- The beam that crosses a gantry and carries the loading carriage on its front face.
- It rests on two saddles, centres 2760 mm apart, through a 20 mm steel foot welded under each end. Four M12 bolts hold each foot to its saddle. Two of their threads, 120 mm apart and 28 mm behind the beam's centre line, lie under the beam; the other two lie behind it.
- Front: two rails 2880 mm long, 160 mm apart in height, and a rack between them, all on welded seats; a stop post near each end; also two switch dogs, each on two M6 screws.
- Back: a cable tray on eight M6 screws, and two earth studs.
- Motor cables for the right-hand end run hidden along the beam.
- Load: 265 kg, taken 236 mm in front of the centre line. The tool hangs 786 mm below the centre and should move by tenths of a millimetre at most.
- One per gantry, 60 a year.

The load hangs out in front, so the beam must resist twist as well as sag. A closed tube does both: 220 x 120 x 10 mm, on edge. At mid-span 2600 N bends it 0.14 mm. The twist from 2600 x 0.236 = 614 N m moves the tool about 0.13 mm. The same walls slit open lengthwise would twist some 150 times as much.

It is S235 hollow section, sawn to 2950 mm, which leaves 35 mm beyond each rail end. The holes are drilled after welding, because welding moves the tube.

Two bolts at each end sit inside. The floor has 16 mm holes for them, and the roof 25 mm holes above, so that bolt and key go in from the top. Two 45 mm openings in the back let the cables in and out. M5 threads in the end walls hold removable covers, which serve as hand holes for the wiring.

The model, in CadQuery:

```python
"""Bridge."""

import math
import cadquery as cq

PITCH = {4: 0.7, 5: 0.8, 6: 1, 8: 1.25, 10: 1.5, 12: 1.75, 16: 2}
CORE = {4: 3.3, 5: 4.2, 6: 5, 8: 6.8, 10: 8.5, 12: 10.2, 16: 14}


def grid(x, y, about=(0, 0)):
    """The four corners of a rectangle x by y."""
    return [(about[0] + i * x / 2, about[1] + j * y / 2) for i, j in ((-1, -1), (1, -1), (1, 1), (-1, 1))]


def row(pitch, count, about=0):
    return [about + pitch * (k - (count - 1) / 2) for k in range(count)]


def on_circle(d):
    """Four holes on the diagonals of a bolt circle."""
    return grid(d / math.sqrt(2), d / math.sqrt(2))


SPAN_X = 2760
TUBE_D = 120
TUBE_R = 15
TUBE_WALL = 10
BASE_T = 20
COLUMN_L = 1470
CAP_T = 15
PAD_T = 20
END_SCREW_IN = 8
END_THREAD = 13
COLUMN_TOP = BASE_T + COLUMN_L
RUNWAY_TOP = COLUMN_TOP + CAP_T + PAD_T + TUBE_D


def end_screws(w):
    """In the corners of a beam's wall."""
    return grid(w - 2 * END_SCREW_IN, TUBE_D - 2 * END_SCREW_IN)


TRIP = 5
BRAKING = 70
BUFFER = dict(d=50, h=45, stud=12, stud_l=20, stroke=22, joules=240, grams=130)  # one size on X and Y
POST = 40
STOP_ROOM = POST + BUFFER["h"] + BRAKING + TRIP  # from a beam's end to the end of the range
RAIL_30 = dict(w=28, h=26, screw=8, pitch=80, sink=(14, 12), corner=1, kg_m=4.5,  # ISO 12090 size 30, high square block
               block=(60, 97, 45), body=70, clear=6, holes=grid(40, 40), thread=10, grams=880)
TOOTH_PITCH = 20 / 3


def pitch_r(teeth):
    return teeth * TOOTH_PITCH / math.tau


X_RACK_AT = 56
RAIL_SEAT = 16
PLATE_T = 20  # saddles and carriage plate
PLATE_SEAT = RAIL_SEAT + RAIL_30["block"][2]  # above the tube's face
SERVO_80 = dict(frame=80, flange=8, length=100, cap=26, pilot=70, holes=on_circle(90), screw=6, shaft=(19, 40), journal=25,
                rotor=(44, 14, 60), brake=None, sockets=grid(0, 28, (56, 0))[1:3], socket_at=62, plug=12, hub=42, clamp=14.5)
GEAR_90 = dict(frame=90, flange=12, barrel=86, length=112, pilot=(80, 10), holes=on_circle(100), screw=6, ratio=10,
               shaft=22, shoulder=12, tip=48, journal=30, key=(6, 6, 28, 3.5), end_screw=8, washer=(26, 4), recess=27, hub=36,
               plate=(110, 136, 12), slots=grid(60, 114), pinion=49, teeth=20, window=60)
BRIDGE_L = 2950
BRIDGE_H = 220
X_PINION = (X_RACK_AT - pitch_r(GEAR_90["teeth"]), 213)
FOOT_T = 20
FOOT_BOLTS, FOOT_HOLE = [(x, y) for y in (28, 88) for x in row(120, 2)], 16
ACCESS_D = 25
ACCESS_HOLES = [(side * SPAN_X / 2 + x, y) for side in (-1, 1) for x, y in FOOT_BOLTS[:2]]  # over the bolts inside the tube
BRIDGE_Z = RUNWAY_TOP + PLATE_SEAT + PLATE_T + FOOT_T + BRIDGE_H / 2
RIGHT_POST_IN = 90  # from the bridge's end: on the spent buffer, the tool plate is still clear of the right runway and its switch
CARRIAGE_X = 615
WING_LEFT = -360
WING_TOP = 115
WING_RIGHT = 240
Y_REACH = BRIDGE_L / 2 - STOP_ROOM
Y_RANGE = (-Y_REACH - CARRIAGE_X - WING_LEFT, Y_REACH - RIGHT_POST_IN - CARRIAGE_X - WING_RIGHT)
CHAIN_H = 60
CHAIN_PITCH = 75
CHAIN_END = 60
SHEET_T = 2
TRAY_SCREW_AT = 52
TRAY_L, TRAY_SCREWS = 1330, row(350, 4, -75)  # each tray is a head and a plain section, butted


def chain_sizes(radius, links, resting, fixed, moving, bases, rise=0):
    """resting: links counted with the fixed end; fixed, moving: where the two ends lie along the runs;
    bases: 1 where an end is screwed by its inner face, -1 by its outer, 0 by angle feet; rise: of the moving end over the bend."""
    bend = (links * CHAIN_PITCH - math.pi * radius + fixed + moving) / 2 + CHAIN_END
    return dict(radius=radius, links=links, resting=resting, fixed=fixed, moving=moving, bend=bend, bases=bases, rise=rise)


Y_TRAY_TO = 1270
Y_HEAD_SCREWS = row(360, 4, -665)
Y_TRAY_SCREWS = Y_HEAD_SCREWS + [Y_TRAY_TO - TRAY_L / 2 + s for s in TRAY_SCREWS]
Y_CHAIN = chain_sizes(75, 30, 22, -820, CARRIAGE_X, (-1, -1))
Y_CHAIN_Z = BRIDGE_Z + WING_TOP - CHAIN_H / 2 - 2 * Y_CHAIN["radius"]
Y_TRAY_Z = Y_CHAIN_Z - CHAIN_H / 2 - SHEET_T
Y_SENSORS = [(185, -38), (215, -38), (215, -8)]  # origin, left limit, right limit
DOG, DOG_SCREWS = (100, 20, 20), row(60, 2)  # as long as the overrun
Y_DOGS = [(CARRIAGE_X + end + x + way * (TRIP + DOG[0] / 2), z) for end, (x, z), way in zip(Y_RANGE, Y_SENSORS[1:], (-1, 1))]
WAY_D = 45
BRIDGE_WAYS, BRIDGE_WAY_Z = (-930, SPAN_X / 2 + X_PINION[0] - SERVO_80["sockets"][0][0]), -5  # to the right X motor
BRIDGE_EARTHS = [(x, 25) for x in (-1400, -1350)]


def tapped(body, plane, points, size, depth):
    thread = cq.Workplane(plane).pushPoints(points).circle(size / 2).extrude(-depth)
    core = cq.Workplane(plane).pushPoints(points).circle(CORE[size] / 2).extrude(-(depth + 3 * PITCH[size]))
    return body.cut(thread).cut(core)


def end_threads(beam, beam_ends, w):
    for end in beam_ends:
        beam = tapped(beam, end, end_screws(w), 5, END_THREAD)
    return beam


def hollow(length, w, h, wall, r):
    outer = cq.Workplane("XY").box(length, w, h).edges("|X").fillet(r)
    inner = cq.Workplane("XY").box(length, w - 2 * wall, h - 2 * wall).edges("|X").fillet(r - wall)
    return outer.cut(inner)


BRIDGE_TRAY_HOLES = [(x, Y_TRAY_Z + TRAY_SCREW_AT - BRIDGE_Z) for x in Y_TRAY_SCREWS]
BRIDGE_DOG_HOLES = [(x + s, z) for x, z in Y_DOGS for s in DOG_SCREWS]
BRIDGE_WAY_HOLES = [(x, BRIDGE_WAY_Z) for x in BRIDGE_WAYS]
BRIDGE_ENDS = [cq.Plane((end * BRIDGE_L / 2, 0, 0), (0, 0, 1), (end, 0, 0)) for end in (-1, 1)]

bridge = hollow(BRIDGE_L, TUBE_D, BRIDGE_H, TUBE_WALL, TUBE_R)
for side, d in ((1, ACCESS_D), (-1, FOOT_HOLE)):
    bridge = bridge.cut(
        cq.Workplane("XY", origin=(0, 0, side * BRIDGE_H / 2))
        .pushPoints(ACCESS_HOLES)
        .circle(d / 2)
        .extrude(-side * (TUBE_WALL + 1))
    )
for side, d, holes in ((1, 6, BRIDGE_TRAY_HOLES + BRIDGE_EARTHS), (1, WAY_D, BRIDGE_WAY_HOLES), (-1, 6, BRIDGE_DOG_HOLES)):
    bridge = bridge.cut(
        cq.Workplane("XZ", origin=(0, side * TUBE_D / 2, 0))
        .pushPoints(holes)
        .circle(d / 2)
        .extrude(side * (TUBE_WALL + 1))
    )
bridge = end_threads(bridge, BRIDGE_ENDS, BRIDGE_H)

result = bridge
```
